Design the rear end cover of a 50 mm bore air cylinder, 4,000 a year. Measure from the face that meets the tube. The tube is 55 mm outside with an M52 × 1 thread, 6.7 mm deep, whose start isn't timed; the cover's ports must still line up with those at the other end. The piston stops on the cover 13 mm inside the tube, and a 22 mm boss runs 15 mm ahead of it into a 22 × 34 × 5 lip seal. Behind that seal sits a check valve, 32 mm across and 7.5 mm deep. Rc 1/4 hoses come from the front or either side. Speed and cushioning are set from the front by two M8 × 0.75 needles with 3.3 mm seats. A switch rail is screwed on 10.5 mm in front of a side port's axis, 4 mm from the datum and 30 mm to the side of the bore's axis. Air is at 1.0 MPa, proof 1.6 MPa. There is 40 mm behind the datum.

The needle bosses slant across the front corners and can't be cored, so this is a gravity die casting in A356, with risers to feed the solid metal. The plate is an octagon, 60 mm across its machined flats and 10 mm thick, with a 10 mm radius boss round each of three ports. The whole cover stands 20 mm behind the datum.

The spigot screws into the tube and carries an O-ring groove 11 mm in. Because the thread isn't timed, the cover is turned back until the ports line up, and two M4 holes through the rear corners take set screws that bear on the tube's end. The O-ring seals at any of these positions.

The needles enter 45 degrees either side of the front port. A slanted 3.5 mm drilling joins the speed needle to the check valve's pocket, and one of 2.1 mm joins the cushion needle to the bore, outside the lip seal, so no pipes are needed. Rims 0.8 mm thick are staked over the needles and the lip seal, so air can't push them out.

The model, in CadQuery:

```python
"""Head cover. Its origin lies on the face that meets the tube, z points away from the tube, and the front port faces -y."""

import math
import cadquery as cq

DRAFT, STOCK = 2, 1  # degrees, and machining stock; gravity die, since the needle bosses can't be cored
FLAT_R = 30  # half the octagon across its flats
FLAT_STOCK = 1.2
HEAD_PLATE = 10
PORT_AZIMUTHS = (0, 90, -90)
PORT_BOSS_R = 10
PORT_D = 13.157
PORT_CORE = 11.45
PORT_THREAD_L = 12.1
PORT_DEPTH = 14.2
PORT_MOUTH, M4_MOUTH = 14, 4.6  # countersinks
RAIL_OFFSET, RAIL_HOLE_Z = 10.5, 4  # an M4 hole beside each port takes the switch rod
RAIL_THREAD_L, RAIL_HOLE_DEPTH = 7, 8.5
M4 = 4
M4_CORE = 3.3
NEEDLE_AZIMUTH, PAD_R, PAD_FACE = 45, 6.5, 32  # seen from the front with the tube above: speed needle right of the port (-x), cushion needle left of it (+x)
NEEDLE_D = 8
NEEDLE_CORE = 7.25
NEEDLE_THREAD_L, NEEDLE_CORE_L = 8, 9.2
NEEDLE_BORE, NEEDLE_BORE_DRILL, NEEDLE_BORE_L, SEAT_D = 6.5, 6.3, 16.8, 3.3
FEED, BYPASS, BLEED_D, BLEED_R, BLEED_SLANT = (3.5, 14.2, 12), (3.5, 14.6, 18), 2.1, 17.6, -10
SPIGOT_L = 13
SPIGOT_D = 52
SPIGOT_THREAD_L, RELIEF_W, RELIEF_D, PILOT_D = 6.5, 2, 50.4, 49.9
GASKET_Z = -11
GASKET_GROOVE_D = 47.6
GROOVE_W = 2
FACE_RELIEF_D, FACE_RELIEF = 45, 0.5  # lets air behind the piston on its stop
CUSHION_SEAL_D, CUSHION_SEAL_H, POCKET_D, POCKET_FLOOR, CHAMBER_D = 34, 5, 32, 0.8, 22
STAKE_T, NEEDLE_STAKE, SEAL_STAKE = 0.8, (6.8, 8.4, 0.8), (32.8, 35, 1.3)
INNER_FACE = -SPIGOT_L + FACE_RELIEF
CUSHION_SEAL_Z = INNER_FACE + STAKE_T
CORE_DRAFT = 2
BLEND = 1.5
HUB_R, HUB_H, HUB_TOP_R, HUB_TOP_H = 22, 14, 14, 18
CHAMBER_FLOOR = 15
LOCK_AZIMUTH, LOCK_R = 157.5, 27.3  # the two set screws, in the plate's rear corners


def sin(degrees):
    return math.sin(math.radians(degrees))


def cos(degrees):
    return math.cos(math.radians(degrees))


def tan(degrees):
    return math.tan(math.radians(degrees))


def radial(azimuth, r, z):
    """A plane that faces outward at radius r and height z; its y runs along the bore."""
    return cq.Plane(origin=(r * sin(azimuth), -r * cos(azimuth), z), xDir=(cos(azimuth), sin(azimuth), 0), normal=(sin(azimuth), -cos(azimuth), 0))


def turned(points, plane=cq.Plane.XY()):
    """Half a section through (diameter, z) or (diameter, z, corner radius), revolved about the plane's normal."""
    section = cq.Sketch().polygon([(p[0] / 2, p[1]) for p in [*points, points[0]]])
    for d, z, radius in (p for p in points if len(p) > 2):
        section = section.reset().vertices(cq.NearestToPointSelector((d / 2, z, 0))).fillet(radius)
    half_plane = cq.Plane(origin=plane.origin, xDir=plane.xDir, normal=plane.yDir * -1)
    return cq.Workplane(half_plane).placeSketch(section).revolve(360, (0, 0, 0), (0, 1, 0))


def bored(steps, plane):
    """A stepped hole through (diameter, depth) that enters at the plane's origin."""
    return turned([(0, 1), (steps[0][0], 1), *[(d, -depth) for d, depth in steps]], plane)


def point(d, to_d=0):
    """Length of a 118 degree drill point."""
    return (d - to_d) / 2 / tan(59)


def blind_thread(d, core, thread_l, depth, mouth=0):
    """Steps of a tapped hole; mouth is its countersink's diameter."""
    entry = [(mouth, 0), (d, (mouth - d) / 2)] if mouth else [(d, 0)]
    return [*entry, (d, thread_l), (core, thread_l), (core, depth), (0, depth + point(core))]


PORT_HOLE = blind_thread(PORT_D, PORT_CORE, PORT_THREAD_L, PORT_DEPTH, PORT_MOUTH)
RAIL_HOLE = blind_thread(M4, M4_CORE, RAIL_THREAD_L, RAIL_HOLE_DEPTH, M4_MOUTH)
SEAT_EDGE = NEEDLE_BORE_L + point(NEEDLE_BORE_DRILL, SEAT_D)
SEAT_DEPTH = PAD_FACE - CHAMBER_D / 2 + 0.2
NEEDLE_HOLE = [*blind_thread(NEEDLE_D, NEEDLE_CORE, NEEDLE_THREAD_L, NEEDLE_CORE_L)[:-1], (NEEDLE_BORE, NEEDLE_CORE_L + point(NEEDLE_CORE, NEEDLE_BORE)),
               (NEEDLE_BORE, NEEDLE_BORE_L - 0.5), (NEEDLE_BORE_DRILL, NEEDLE_BORE_L - 0.5), (NEEDLE_BORE_DRILL, NEEDLE_BORE_L),
               (SEAT_D, SEAT_EDGE), (SEAT_D, SEAT_DEPTH), (0, SEAT_DEPTH + point(SEAT_D))]
SPIGOT = [(PILOT_D - 0.6, -SPIGOT_L), (PILOT_D, -SPIGOT_L + 0.5),
          (PILOT_D, GASKET_Z - GROOVE_W / 2), (GASKET_GROOVE_D, GASKET_Z - GROOVE_W / 2),
          (GASKET_GROOVE_D, GASKET_Z + GROOVE_W / 2), (PILOT_D, GASKET_Z + GROOVE_W / 2),
          (PILOT_D, -SPIGOT_THREAD_L), (SPIGOT_D - 1.4, -SPIGOT_THREAD_L), (SPIGOT_D, -SPIGOT_THREAD_L + 0.7),
          (SPIGOT_D, -RELIEF_W), (RELIEF_D, -RELIEF_W), (RELIEF_D, 0)]
SEAL_MOUTH = [(CUSHION_SEAL_D + 0.8, INNER_FACE), (CUSHION_SEAL_D, INNER_FACE + 0.7)]
HEAD_BORE = [(FACE_RELIEF_D, -SPIGOT_L - 1), (FACE_RELIEF_D, INNER_FACE), *SEAL_MOUTH, (CUSHION_SEAL_D, CUSHION_SEAL_Z + CUSHION_SEAL_H),
             (POCKET_D + 0.4, CUSHION_SEAL_Z + CUSHION_SEAL_H), (POCKET_D, CUSHION_SEAL_Z + CUSHION_SEAL_H + 0.4), (POCKET_D, POCKET_FLOOR), (CHAMBER_D, POCKET_FLOOR),
             (CHAMBER_D, CHAMBER_FLOOR - 1)]
# The pads of the speed needle and the cushion needle.
NEEDLE_FACES = [radial(azimuth, PAD_FACE, HEAD_PLATE) for azimuth in (-NEEDLE_AZIMUTH, NEEDLE_AZIMUTH)]


def rail_face(azimuth):
    """Where the switch rod's screw enters the flat at that azimuth."""
    across = -RAIL_OFFSET if azimuth == 0 else -RAIL_OFFSET * sin(azimuth)
    flat = radial(azimuth, FLAT_R, RAIL_HOLE_Z)
    return cq.Plane(origin=flat.toWorldCoords((across, 0)), xDir=flat.xDir, normal=flat.zDir)


def drilling(azimuth, d, r, slant, start_z, end_z):
    """A slanted hole that enters at radius r."""
    start = radial(azimuth, r, start_z).origin
    end = radial(azimuth, r + (end_z - start_z) * tan(slant), end_z).origin
    depth = (end - start).Length
    return bored([(d, depth), (0, depth + point(d))], cq.Plane(origin=start, normal=start - end))


def air_drillings():
    """The bleed, the bypass, and a feed to each port."""
    bleed_r = BLEED_R - (HEAD_PLATE - NEEDLE_BORE / 2 - INNER_FACE) * tan(BLEED_SLANT)
    return [drilling(NEEDLE_AZIMUTH, BLEED_D, bleed_r, BLEED_SLANT, INNER_FACE, HEAD_PLATE - 2),
            drilling(-NEEDLE_AZIMUTH, *BYPASS, POCKET_FLOOR, HEAD_PLATE - 1.5),
            *[drilling(port, *FEED, POCKET_FLOOR, HEAD_PLATE - 2) for port in PORT_AZIMUTHS]]


def drafted_octagon(flats, diagonals, above=0):
    """An octagonal prism that is widest at the plate's top; flats is the distance of the three faces with ports."""
    c = diagonals * math.sqrt(2)
    corners = [(flats, flats - c), (flats, c - flats), (c - diagonals, diagonals), (diagonals - c, diagonals),
               (-flats, c - flats), (-flats, flats - c), (flats - c, -flats), (c - flats, -flats)]
    plan = cq.Workplane("XY", origin=(0, 0, HEAD_PLATE)).placeSketch(cq.Sketch().polygon([*corners, corners[0]]))
    prism = plan.extrude(-HEAD_PLATE, taper=DRAFT)
    if above:
        prism = prism.union(plan.extrude(above, taper=DRAFT))
    return prism


def blended_boss(plane, r, length):
    """The upper half of a boss, blended into the plate's top."""
    angle = math.degrees(math.asin(BLEND / (r + BLEND)))
    foot = (r + BLEND) * cos(angle)
    mid_x, mid_y = foot + BLEND * cos(225 + angle / 2), BLEND + BLEND * sin(225 + angle / 2)
    return (
        cq.Workplane(plane)
        .moveTo(-foot, -1)
        .lineTo(foot, -1)
        .lineTo(foot, 0)
        .threePointArc((mid_x, mid_y), (r * cos(angle), r * sin(angle)))
        .threePointArc((0, r), (-r * cos(angle), r * sin(angle)))
        .threePointArc((-mid_x, mid_y), (-foot, 0))
        .close()
        .extrude(length)
    )


def stake(face, rim, dent_d, dent_w):
    """A rim that a ring punch has pushed in from a face, and the punch's dent, which has the same volume."""
    lip = turned([(d, -depth) for d, depth in rim], face)
    dent_depth = 2 * lip.val().Volume() / (math.pi * (dent_d + dent_w) * dent_w)
    dent = turned([(dent_d, 0), (dent_d + dent_w, -dent_depth), (dent_d + 2 * dent_w, 0)], face)
    return lip, dent


def stakes():
    """The rims over both needles and over the cushion seal, each with its dent."""
    needle_rim = [(NEEDLE_STAKE[0], 0), (NEEDLE_D, 0), (NEEDLE_D, STAKE_T), (NEEDLE_STAKE[0], STAKE_T)]
    seal_rim = [(SEAL_STAKE[0], 0), *[(d, z - INNER_FACE) for d, z in SEAL_MOUTH], (CUSHION_SEAL_D, STAKE_T), (SEAL_STAKE[0], STAKE_T)]
    seal_face = cq.Plane(origin=(0, 0, INNER_FACE), xDir=(1, 0, 0), normal=(0, 0, -1))
    return [*[stake(face, needle_rim, *NEEDLE_STAKE[1:]) for face in NEEDLE_FACES],
            stake(seal_face, seal_rim, *SEAL_STAKE[1:])]


# Port and needle bosses
bosses = blended_boss(radial(PORT_AZIMUTHS[0], 0, HEAD_PLATE), PORT_BOSS_R, FLAT_R + 2)
for azimuth in PORT_AZIMUTHS[1:]:
    bosses = bosses.union(blended_boss(radial(azimuth, 0, HEAD_PLATE), PORT_BOSS_R, FLAT_R + 2))
for face in NEEDLE_FACES:
    bosses = bosses.union(blended_boss(face, PAD_R, -PAD_FACE + CHAMBER_D / 2))
bosses = bosses.intersect(drafted_octagon(FLAT_R + FLAT_STOCK, FLAT_R, PORT_BOSS_R + 1))

# Plate, needle pads, hub and spigot
cover = drafted_octagon(FLAT_R + FLAT_STOCK, FLAT_R).union(bosses)
for face in NEEDLE_FACES:
    cover = cover.union(cq.Workplane(face).circle(PAD_R).extrude(-PAD_FACE + CHAMBER_D / 2))
foot_d = 2 * (HUB_R + BLEND + 0.5)
cover = cover.union(turned([(0, HEAD_PLATE - 1), (foot_d, HEAD_PLATE - 1), (foot_d, HEAD_PLATE), (2 * HUB_R, HEAD_PLATE, BLEND), (2 * HUB_R - 0.6, HUB_H, 2),
                            (2 * HUB_TOP_R, HUB_TOP_H, 3), (0, HUB_TOP_H)]))
cover = cover.union(turned([(0, -SPIGOT_L), *SPIGOT, (0, 0)]))

# The chamber's cast end, then the machined bore
core_z, core_d = POCKET_FLOOR - STOCK, CHAMBER_D - 2 * STOCK
core_end_d = core_d - 2 * (CHAMBER_FLOOR - core_z) * tan(CORE_DRAFT)
cover = cover.cut(turned([(0, core_z), (core_d, core_z), (core_end_d, CHAMBER_FLOOR, STOCK), (0, CHAMBER_FLOOR)]))
cover = cover.cut(turned([(0, HEAD_BORE[0][1]), *HEAD_BORE, (0, HEAD_BORE[-1][1])]))

# Three flats with their ports and switch rod holes
for azimuth in PORT_AZIMUTHS:
    flat = radial(azimuth, FLAT_R, HEAD_PLATE)
    cover = cover.cut(cq.Workplane(flat).rect(FLAT_R, 3 * PORT_BOSS_R).extrude(2))
    cover = cover.cut(bored(PORT_HOLE, flat)).cut(bored(RAIL_HOLE, rail_face(azimuth)))

# Needle seats and air drillings
for face in NEEDLE_FACES:
    cover = cover.cut(bored(NEEDLE_HOLE, face))
for hole in air_drillings():
    cover = cover.cut(hole)

# Set screws
lock_points = [(side * LOCK_R * sin(LOCK_AZIMUTH), -LOCK_R * cos(LOCK_AZIMUTH)) for side in (1, -1)]
cover = cover.cut(cq.Workplane("XY").pushPoints(lock_points).circle(M4 / 2).extrude(HEAD_PLATE))

for rim, dent in stakes():
    cover = cover.cut(dent).union(rim)

result = cover
```
